This is the left wall of a glue dispenser's base, 495 mm long and 110 mm high, with positions given from its lower front outer corner as distance back and height. Inside, it supports three cross members at height 84, centred 20, 247.5 and 405 back, their ends 30.2 in from the outer face, each with two M5 screws 20 apart and 37.5 in, and a 4 mm dowel between the screws of the first and last; a 3 mm floor flush underneath, with M4 screws 37.5 in at 60, 247.5 and 435 back; and a deck tongue, 2.2 deep and 2 high, that slides in from the rear at height 105.5. Behind, a 1.5 mm steel rear panel is held by M4 screws 22.5 in at heights 8 and 96, which also earth this wall. Outside, a column stands from 370 to 465 back on M5 bolts at heights 24 and 99 and 4 mm dowels at 383/10 and 459.5/80, tips sideways with 11 N m, and takes leads through a 20 mm bush at 444/62; 400 are needed a year.

Everything except the holes runs the full length, so I extrude it in 6063-T6 and drill, ream and tap afterwards. The section is a box 30 mm thick with 4.5 mm walls and a web across it at height 40.

Two ledges, 15 x 8 mm, run along the inside. One carries the cross members and gives their M5 screws 8 mm of thread. The other lies on the floor plate.

The column's bolts go into two T-slots at heights 24 and 99. Its 11 N m over 75 mm pulls with 147 N, shared by two bolts, on lips 3 mm thick. A slot leaves the bolts free lengthwise, so two holes reamed to 4.02 mm set the column's place. The cross members' dowels slide into the same size.

The deck's groove has 0.3 mm of play for sliding. The lead hole, 21.5 mm, passes between the slots. Two screw ports run through the section and are tapped at the rear.

CAD program (FreeCAD, mm):

```python
"""Left side."""

import math
import FreeCAD as App
import Part
from FreeCAD import Vector

DOWEL_FREE = 4.02
BASE_L = 495
BASE_H = 110
SIDE_W, SIDE_WALL = 30, 4.5  # wall
SIDE_SLOTS = (24, 99)  # T-slots for slot-6 nuts
SLOT_MOUTH, SLOT_LIP, SLOT_W, SLOT_DEPTH = 6.2, 3, 11.2, 9.2
SIDE_TOP_SLOT = 17  # from the outer face
SIDE_WEB = 40
SIDE_PORTS = ((22.5, 8), (22.5, 96))
LEDGE_W, LEDGE_T = 15, 8
CROSS_Z = 84
CROSS_YS = (20, BASE_L / 2, 405)
CROSS_PITCH = 20  # between the two screws at each end
DECK_T = 4.5
DECK_TONGUE = (2.2, 2)
DECK_SLIDE = 0.3
PAN_T = 3
PAN_SCREW_YS = (60, BASE_L / 2, 435)
WAY_D, WAY_Y, WAY_Z = 20, 444, 62  # cable way from the base into the left column
BARB_ROOM = 1.5  # where a grommet passes one wall and snaps into the next
COLUMN_Y = 370
COLUMN_TIES = (13, 41, 59, 89.5)  # rows of the bridge's screws, from the front face
COLUMN_DOWELS = ((COLUMN_TIES[0], 10), (COLUMN_TIES[3], 80))  # they set the column's place and height on the side, and stand it upright
CORE = {4: 3.3}
PORT_WALL, PORT_SLIT, PORT_THREAD = 1.75, 70, 12  # screw ports of the extrusions
UP = Vector(0, 0, 1)
DOWN = Vector(0, 0, -1)
PLUS_X = Vector(1, 0, 0)
MINUS_X = Vector(-1, 0, 0)
MINUS_Y = Vector(0, -1, 0)


def drill(d, points, along, depth):
    """Cylinders for holes, from their mouths along a direction."""
    return [Part.makeCylinder(d / 2, depth, Vector(*at), along) for at in points]


def rect(y0, y1, z0, z1, r=0):
    """A bar over the whole length; y0 and y1 are depths from the outer face."""
    bar = Part.makeBox(BASE_L, y1 - y0, z1 - z0, Vector(0, -y1, z0))
    if r:
        bar = bar.makeFillet(r, [e for e in bar.Edges if e.Length > BASE_L - 1])
    return bar


def screw_port(y, z, size):
    """A C-shaped port at the tap's core size, on a lug that reaches back into the wall."""
    r, core, slit = size / 2 + PORT_WALL, CORE[size] / 2, PORT_SLIT / 2

    def polar(radius, angle):
        a = math.radians(angle)
        return Vector(0, -y + radius * math.cos(a), z + radius * math.sin(a))

    def arc(radius, start, end):
        return Part.Arc(polar(radius, start), polar(radius, (start + end) / 2), polar(radius, end)).toShape()

    back = -y - r - 0.5
    lug = Part.makePolygon([polar(r, 90), Vector(0, back, z + r), Vector(0, back, z - r), polar(r, 270)])
    wire = Part.Wire([
        arc(r, slit, 90),
        *lug.Edges,
        arc(r, 270, 360 - slit),
        Part.makeLine(polar(r, 360 - slit), polar(core, 360 - slit)),
        arc(core, 360 - slit, slit),
        Part.makeLine(polar(core, slit), polar(r, slit)),
    ])
    return Part.Face(wire).extrude(PLUS_X * BASE_L)


def side_profile():
    body = rect(0, SIDE_W, 0, BASE_H, 1)
    body = body.cut([
        rect(SIDE_WALL, SIDE_W - SIDE_WALL, SIDE_WALL, SIDE_WEB, 2),
        rect(SIDE_WALL, SIDE_W - SIDE_WALL, SIDE_WEB + SIDE_WALL, BASE_H - 8, 2),
    ])
    added, slots = [], []
    for z in SIDE_SLOTS:
        added.append(rect(1, SLOT_DEPTH + 3.5, z - SLOT_W / 2 - 3.5, z + SLOT_W / 2 + 3.5, 2))
        slots.append(rect(0, SLOT_LIP, z - SLOT_MOUTH / 2, z + SLOT_MOUTH / 2))
        slots.append(rect(SLOT_LIP, SLOT_DEPTH, z - SLOT_W / 2, z + SLOT_W / 2, 0.4))
    slots.append(rect(SIDE_TOP_SLOT - 1.6, SIDE_TOP_SLOT + 1.6, BASE_H - 2, BASE_H))
    slots.append(rect(SIDE_TOP_SLOT - 3, SIDE_TOP_SLOT + 3, BASE_H - 4.5, BASE_H - 2, 0.4))
    slots.append(rect(SIDE_W - DECK_TONGUE[0] - DECK_SLIDE, SIDE_W, BASE_H - DECK_T - DECK_SLIDE, BASE_H - DECK_T + DECK_TONGUE[1] + DECK_SLIDE))  # for the deck
    for z in (PAN_T, CROSS_Z - LEDGE_T):  # ledges for the pan and the cross members
        added.append(rect(SIDE_W - 1, SIDE_W + LEDGE_W, z, z + LEDGE_T, 0.5))
    for y, z in SIDE_PORTS:
        added.append(screw_port(y, z, 4))
    return body.fuse(added).removeSplitter().cut(slots).removeSplitter()


def side_holes():
    ledge = -(SIDE_W + LEDGE_W / 2)
    return (drill(5, [(y + k * CROSS_PITCH / 2, ledge, CROSS_Z) for y in CROSS_YS for k in (-1, 1)], DOWN, LEDGE_T)
            + drill(4, [(y, ledge, PAN_T) for y in PAN_SCREW_YS], UP, LEDGE_T)
            + drill(DOWEL_FREE, [(y, ledge, CROSS_Z) for y in CROSS_YS[::2]], DOWN, LEDGE_T)
            + drill(DOWEL_FREE, [(COLUMN_Y + y, 0, z) for y, z in COLUMN_DOWELS], MINUS_Y, SIDE_WALL)
            + drill(4, [(BASE_L, -y, z) for y, z in SIDE_PORTS], MINUS_X, PORT_THREAD)
            + drill(WAY_D + BARB_ROOM, [(WAY_Y, 0, WAY_Z)], MINUS_Y, SIDE_W))


side = side_profile().cut(side_holes()).removeSplitter()

result = side
Part.show(result)
```
